Two rods swing the rear body of a swimming robot. Each joins a servo's crank to a lug on the moving part, through a ball link at each end.

- Distance between ball centres: 146 mm, to be set at assembly and locked.
- Links: M3 female thread; the mouth lies 17 mm from the ball's centre and the rod enters by 8 mm. A thin M3 lock nut goes behind each.
- Loads: 330 N push from a stalled servo; 670 N pull at most.
- The rod works wet, in sea water, close to hands when the robot is serviced.
- 80 rods a year.

Push decides the thickness. Over 146 mm between ball centres, a plain 3 mm steel rod would buckle at π² × 193,000 × 3.98 / 146² = 355 N, hardly above the load. At 4 mm the same sum gives 1,120 N; the thinner ends bring that down to an estimated 900 N, still to be tested.

So the rod is 4 mm bright bar, 128 mm long, turned down to 3 mm for 11.5 mm at each end, with short cones between the two diameters. Each end has 10.5 mm of M3 thread: 8 mm for the link and the rest for the lock nut.

Pull is worst in the thread: 670 N / 5.0 mm² = 134 MPa, which stainless 316 bears. The steel also needs no coating that the links would wear off; it is only passivated.

The part in build123d (millimetres):

```python
"""Pushrod."""

from build123d import *

SERVO_X = 146
PIVOT_X = 308
LUG_X = PIVOT_X - 16
LINK_L = 17
LINK_THREAD = 8
PUSHROD_D = 4
PUSHROD_END_D = 3
PUSHROD_END_L = 11.5
PUSHROD_EDGE = 0.3
PUSHROD_L = LUG_X - SERVO_X - 2 * (LINK_L - LINK_THREAD)


def outline(points, plane=Plane.XY):
    """A closed sketch through points; an inner list is a smooth curve."""
    runs = [p if isinstance(p, list) else [p] for p in points]
    with BuildSketch(plane) as sketch:
        with BuildLine():
            for run, following in zip(runs, runs[1:] + runs[:1]):
                if len(run) > 1:
                    Spline(*run)
                if run[-1] != following[0]:
                    Line(run[-1], following[0])
        make_face()
    return sketch.sketch


def lathe(points):
    """The half section of a round piece about Z, from (radius, height) points."""
    return outline(points, Plane.XZ)


PUSHROD_END = [(PUSHROD_END_D / 2 - PUSHROD_EDGE, 0), (PUSHROD_END_D / 2, PUSHROD_EDGE), (PUSHROD_END_D / 2, PUSHROD_END_L), (PUSHROD_D / 2, PUSHROD_END_L + (PUSHROD_D - PUSHROD_END_D) / 2)]

with BuildPart() as rod:  # M3 at each end for a ball link, and thicker between them against buckling
    revolve(lathe([(0, 0), *PUSHROD_END, *[(r, PUSHROD_L - z) for r, z in PUSHROD_END[::-1]], (0, PUSHROD_L)]), Axis.Z)

result = rod.part
```
